This is the finger lever of a tap on a hot samovar. It fits permanently on a steel stud that screws into the tap's plug. Lengths are from the stud's shoulder.

- Stud: a knurled core, Ø6.35 × 40 mm, standing on a shoulder of Ø12.5. The shoulder's face is 7 mm from the axis about which the tap turns.
- Turning the tap takes up to 0.37 Nm. The finger should need no more than 10 N.
- The lever swings 90° in a level plane. When shut it lies along the tank's wall, with its centreline at least 29 mm from the wall; fingers must fit between.
- The stud reaches nearly 100 °C, and the lever is touched with bare fingers.
- It must not slip on the core or come off.
- 20,000 a year.

At 10 N, 0.37 Nm calls for a tip at least 37 mm from the turning axis. A lever 48 mm long puts it 55 mm out and brings the force down to about 7 N.

I mould it in black phenolic directly over the stud. Phenolic does not soften at 100 °C and conducts little heat, and the moulding locks into the knurl, so no glue or screw is needed.

The shape grows from Ø11.5 at the shoulder to Ø15.5 at 43 mm and closes in a dome. The wide end gives the finger a hold and leaves over 20 mm to the wall. The mould parts lengthwise, in a plane through the lever's axis, so there is no undercut. It cannot part at the widest ring: the stud's Ø12.5 shoulder would not pass the Ø11.5 end of the cavity. The flash is trimmed from the seam along both sides. The wall round the core is 2.6 mm at its thinnest, and 8 mm of solid phenolic covers the end of the steel.

CAD program (OpenSCAD, mm):

```openscad
// Lever.

$fn = 96;

LEVER_L = 48;
LEVER_D0 = 11.5;
LEVER_D1 = 15.5;
LEVER_DOME = 5;
CORE_D = 6.35;
CORE_L = 40;

// Spherical dome, centred on the lever's axis
dome_r = (pow(LEVER_D1 / 2, 2) + pow(LEVER_DOME, 2)) / (2 * LEVER_DOME);
dome_z = LEVER_L - dome_r;
dome_angle = asin(LEVER_D1 / 2 / dome_r);
dome_steps = 24;

module lever() {
    rotate_extrude()
        polygon(concat(
            [
                [0, CORE_L],
                [CORE_D / 2, CORE_L],
                [CORE_D / 2, 0],
                [LEVER_D0 / 2, 0]
            ],
            [
                for (i = [0 : dome_steps])
                    let (a = dome_angle * (1 - i / dome_steps))
                    [dome_r * sin(a), dome_z + dome_r * cos(a)]
            ]
        ));
}

lever();
```
